Inside a drum of 194 mm bore and 194 mm length, this part holds a 1.05 kg survey camera steady, and it is needed twelve times a year. With the drum's axis and mid-length as zero, the camera's flat flank lies 40 mm off the axis and has M5 threads, 10 mm deep, 24 mm to either side along the drum; on the same side, two M6 screws come in through the drum's wall at ±50 mm and reach 9 mm beyond it, and a cable enters at mid-length through a 14 mm hole. Camera and part go in together through the drum's open end, and shocks reach 5 g.

The camera's threads are 48 mm apart and the wall's screws 100 mm, with a cable coming in between them. A bridge fits that: a web along the camera and two feet on the wall, with an open pocket in the middle for the cable and for a key to the camera's screws.

Its whole shape is one flat outline, so it is laser-cut from 20 mm 6061 plate, with no welds to move the camera out of line. Only the holes are added, in a jig. The web is 8 mm thick, so M5 x 16 screws reach 8 mm into the camera.

The feet end 96.5 mm from the axis. There the two edges of the 20 mm plate rest on the round wall, and it can't rock. Each foot is tapped M6, 12 mm deep, and the screws from outside draw it against the wall. At 130 mm long, the part slides in easily from the end.

CAD program (build123d, mm):

```python
"""Cradle."""

import math
from build123d import *

DRUM_D = 200
DRUM_WALL = 3
SADDLE, SADDLE_SCREW, CRADLE = (124, 56, 12), 50, (130, 20)
CAMERA = (80, 96, 76)
PITCH = {2.5: 0.45, 3: 0.5, 4: 0.7, 5: 0.8, 6: 1, 8: 1.25, 10: 1.5}
CLEAR = {2.5: 2.9, 3: 3.4, 4: 4.5, 5: 5.5, 6: 6.6, 8: 9, 10: 11}
DOWN = (Align.CENTER, Align.CENTER, Align.MAX)


def outline(*corners):
    """A polygon. A third number chamfers that corner; a negative one rounds it."""
    points = [c[:2] for c in corners]
    area = sum(a[0] * b[1] - b[0] * a[1] for a, b in zip(points, points[1:] + points[:1]))
    with BuildSketch() as sketch:
        Polygon(*(points if area > 0 else points[::-1]), align=None)
        for x, y, size in (c for c in corners if len(c) == 3):
            corner = sketch.vertices().sort_by_distance((x, y, 0))[0]
            chamfer(corner, size) if size > 0 else fillet(corner, -size)
    return sketch.sketch


def drill(places, d, depth, above=0):
    """Holes that go down from each place."""
    with Locations(*[place * Pos(0, 0, above) for place in places]):
        Cylinder(d / 2, depth + above, align=DOWN, mode=Mode.SUBTRACT)


def tap(places, thread, depth, above=0, runout=3):
    """Blind threads, with the core hole so many pitches deeper."""
    drill(places, thread, depth, above)
    drill(places, thread - PITCH[thread], depth + runout * PITCH[thread])


DRUM_BORE = DRUM_D / 2 - DRUM_WALL
SADDLE_X = DRUM_D / 2 + SADDLE[2]
CRADLE_X = math.sqrt(DRUM_BORE ** 2 - (CRADLE[1] / 2) ** 2)
OUTWARD = Rot(0, 90, 0)
SADDLE_SCREWS = [Pos(SADDLE_X, 0, side * SADDLE_SCREW) * OUTWARD for side in (1, -1)]
CAMERA_SCREWS = [Pos(CAMERA[0] / 2 + 8, 0, side * 24) * OUTWARD for side in (1, -1)]

length, t = CRADLE
seat, foot = CAMERA[0] / 2, CRADLE_X
half = [(seat, 38, -3), (foot - 16, length / 2, -3), (foot, length / 2, -3), (foot, 36), (seat + 8, 32, -3)]
with BuildPart() as cradle:
    extrude(Plane.XZ * outline(*half, *[(c[0], -c[1], *c[2:]) for c in half[::-1]]), t / 2, both=True)
    drill(CAMERA_SCREWS, CLEAR[5], 8)
    tap([Pos(foot - SADDLE_X, 0, 0) * place for place in SADDLE_SCREWS], 6, 12)

result = cradle.part
```
